We need the longer half of the overhead beam that ties the two posts of a vehicle lift. Measure from the lift's centre plane and the beam's underside.

- Outer end: two upright cheeks, inner faces 200 mm apart, tops 65 mm up. They start 1,385 mm from the centre and run on outward.
- Inner end: meets the other half 105 mm beyond the centre. A splice lies inside, with M12 bolts 35 and 175 mm on this side of the centre: one row through the floor, one through each side 36 mm up.
- Below: a light hanger on two M8 bolts, 975 mm out and 35 mm to each side.
- Inside: two 8 mm ropes, 68 mm to each side and 53 mm up, plus a hose laid in from above.

If one lock sticks, a rope pulls the ends together with 36 kN. Indoor workshop. 600 a year.

The beam is a strut that must also carry lines, so I make it an open channel facing up: 200 mm wide, 65 mm high, folded from 4 mm S235. A closed tube would have to be threaded with ropes and hose. The sides reach above the ropes and match the cheeks' tops.

The rope pulls about 39 mm above the section's centroid. Its 36 kN gives some 28 MPa of direct stress, 150 MPa of bending at the top edges and, 68 mm off centre, 33 MPa sideways. These 210 MPa hold only while the beam stays straight. Taken as hinged at the cheeks, 2.77 m apart, it would buckle at some 126 kN, so 36 kN bows it and raises the 150 MPa to about 225. The sum is then some 285 MPa, 50 above the 235 MPa yield: as drawn, the beam is too weak. Before it is made, both halves and the splice must change to S355, still 4 mm thick, and the beam still needs a proof load.

The piece is 1,535 mm long. Its outer end laps the cheeks by 45 mm for welding. Six 13.5 mm holes take the splice bolts and two 9 mm holes the hanger. All are laser-cut in the flat, well away from the bends, which have a 6 mm inside radius. It is powder-coated after welding.

CAD program (OpenSCAD, mm):

```openscad
// Long beam.

$fn = 96;

BEAM_W = 200;
BEAM_H = 65;
BEAM_T = 4;
BEAM_R = 6;
BEAM_END = 1430;
BEAM_SEAM = 105;
LAP_BOLTS = [-175, -35];
LAP_BOLT_Z = 36;
HANGER_X = 1005;
HANGER_BOLT = [-30, 35];

x0 = -BEAM_END;
x1 = BEAM_SEAM;
eps = 0.01;

// Rectangle standing on y = 0, with its two bottom corners rounded
module trough(w, h, r) {
    hull() {
        for (s = [1, -1])
            translate([s * (w / 2 - r), r])
                circle(r = r);
        translate([-w / 2, r])
            square([w, h - r]);
    }
}

// The folded channel, open at the top
module beam() {
    translate([x0, 0, 0])
        rotate([90, 0, 90])
            linear_extrude(height = x1 - x0)
                difference() {
                    trough(BEAM_W, BEAM_H, BEAM_R + BEAM_T);
                    translate([0, BEAM_T])
                        trough(BEAM_W - 2 * BEAM_T, BEAM_H - BEAM_T + eps, BEAM_R);
                }
}

// Lap bolts through both sides and the floor
module side_holes() {
    for (x = LAP_BOLTS)
        translate([x, 0, LAP_BOLT_Z])
            rotate([90, 0, 0])
                cylinder(d = 13.5, h = 2 * BEAM_W, center = true);
}

module floor_holes() {
    for (x = LAP_BOLTS)
        translate([x, 0, 0])
            cylinder(d = 13.5, h = 24, center = true);
}

// Hanger bolts
module hanger_holes() {
    for (s = [1, -1])
        translate([-(HANGER_X + HANGER_BOLT[0]), s * HANGER_BOLT[1], 0])
            cylinder(d = 9, h = 24, center = true);
}

difference() {
    beam();
    side_holes();
    floor_holes();
    hanger_holes();
}
```
